Inside the clamp of a drum pad, this bolt pulls an upright L-rod of 9.5 to 12 mm sideways into two vee-shaped seats, with up to 2.1 kN from a hand-tightened M6 wing nut. With the rod's hole as datum, it slides in a slot 21.8 mm wide and 9.8 mm high toward a 2 mm steel wall whose inner face is 15.5 mm away and has a 7 mm hole; outside follow a 1.6 mm washer and the nut, 14.5 mm long. The thinnest rod needs 3.6 mm of draw. Indoor use; 40,000 a year.

The eye is the hard-worked part. Taken as a thin ring, it bends with 2,100 N × 8.5 mm / π, or 5.7 N·m, which on its wall, less the lead-ins, gives about 350 MPa. C45 tempered to class 8.8 yields at 640. It is drop forged, then the stud is turned and threaded, the eye drilled and the whole zinc plated.

The eye is 21 mm across and 9 mm thick, 0.4 mm clear of the slot on every side, so the slot keeps it from turning with the nut. Its 13 mm bore widens to 15.6 mm at both faces to lead the rod in.

An 8.5 mm neck ends in a shoulder 11 mm out. It stops on the wall after 4.5 mm, beyond the 3.6 mm that the thinnest rod needs. The stud ends at 39.5 mm, enough to fill the nut at rest, and its thread starts at 13.5 mm, so it stays clear of the nut's seat at full draw.

CAD program (CadQuery, mm):

```python
"""Eye bolt."""

from math import radians, tan
import cadquery as cq

EYE_R, EYE_T, EYE_HOLE_D, EYE_LEAD_IN, EYE_DRAFT = 10.5, 9, 13, 1.3, 7
NECK_D = 8.5
NECK_X = 8
SHOULDER_X = 11
SHOULDER_R = 0.5
STUD_D = 6
STUD_END_X = 39.5


def eye():
    """The forged eye with its hole; the sinks on both faces lead the L-rod in."""
    r, hole_r = EYE_R - EYE_T / 2 * tan(radians(EYE_DRAFT)), EYE_HOLE_D / 2
    half = [(hole_r, EYE_T / 2 - EYE_LEAD_IN), (hole_r + EYE_LEAD_IN, EYE_T / 2), (r, EYE_T / 2)]
    return (
        cq.Workplane("XZ")
        .polyline([*half, (EYE_R, 0), *[(x, -z) for x, z in half[::-1]]])
        .close()
        .revolve(360, (0, 0, 0), (0, 1, 0))
        .faces("|Z")
        .edges(cq.selectors.RadiusNthSelector(-1))
        .fillet(1.5)
    )


stud = (
    cq.Workplane("YZ", origin=(NECK_X, 0, 0))
    .circle(NECK_D / 2)
    .extrude(SHOULDER_X - NECK_X)
    .faces(">X")
    .workplane()
    .circle(STUD_D / 2)
    .extrude(STUD_END_X - SHOULDER_X)
    .faces(">X")
    .chamfer(0.7)
    .faces("|X")
    .faces("<X[1]")
    .edges(cq.selectors.RadiusNthSelector(0))
    .fillet(SHOULDER_R)
)

result = eye().union(stud)
```
